Two aerial posts stand on the deck of an uncrewed vessel, one each side, both leaning aft and outboard. This is the piece between post and deck.

- The post is a tube, 50 mm outside and 42 mm inside, leaning 5.5° from square on the deck. Seen from above, it leans 122° round from straight ahead, towards its own side.
- Two 5.5 mm tapping screws come up through the deck, 28 mm apart across the vessel, and reach 17 mm above it, points included.
- A 14 mm cable hole in the deck lies on the centre. The aerial inside the post has a 10 mm stud, 15 mm long, which must be held upright in the post.
- Loads are only wash and the post's weight.
- Sun, salt water, dives to 100 m.
- 100 a year, preferably one shape for both sides.

At a hundred a year with a slanted seat, printing is simpler than machining an angle or paying for a mould. ASA stands sunlight, and the piece is printed solid so that depth cannot crush a cavity.

A 54 mm disc lies on the deck. Its top is cut at 5.5° and is 6 mm high at the centre. Square to that slope rises a spigot of 41.9 mm, 35 mm long with a tapered tip, to which the post is bonded. A 10 mm hole down the spigot takes the aerial's stud from above and its cable from below.

The screws need more depth than the disc has, so their 4.4 mm holes run on into the spigot, 20 mm up from the deck, which leaves 3 mm beyond the screws' points. There are four holes, all 14 mm from the centre. One pair lines up when the foot is turned for port, the other when it is turned for starboard, so one shape serves both.

The model, in CadQuery:

```python
"""Post foot."""

import cadquery as cq

POST_D = 50
POST_WALL = 4
POST_LEAN = 5.5
POST_SCREW = 14
SIDES = (1, -1)  # port, starboard

POST_TOP = cq.Location((0, 0, 6), (0, POST_LEAN, 0))
POST_SPIGOT = POST_D / 2 - POST_WALL - 0.05


def make_post_foot():
    top = cq.Plane(POST_TOP)
    above = cq.Workplane(top).box(2 * POST_D, 2 * POST_D, 30, centered=(True, True, False))
    spigot = (
        cq.Workplane("XZ")
        .polyline([(0, -1), (POST_SPIGOT, -1), (POST_SPIGOT, 33), (POST_SPIGOT - 1, 35), (0, 35)])
        .close()
        .revolve(360, (0, 0, 0), (0, 1, 0))
    )
    bore = cq.Workplane(top).circle(10 / 2).extrude(40, both=True)

    part = (
        cq.Workplane("XY")
        .circle(POST_D / 2 + 2)
        .extrude(12)
        .cut(above)
        .union(spigot.val().moved(POST_TOP))
        .cut(bore)
    )
    for side in SIDES:  # a pair for either side
        screws = (
            cq.Workplane("XY")
            .polarArray(POST_SCREW, 90 - side * 122, 360, 2)
            .circle(4.4 / 2)
            .extrude(20)
        )
        part = part.cut(screws)
    return part


result = make_post_foot()
```
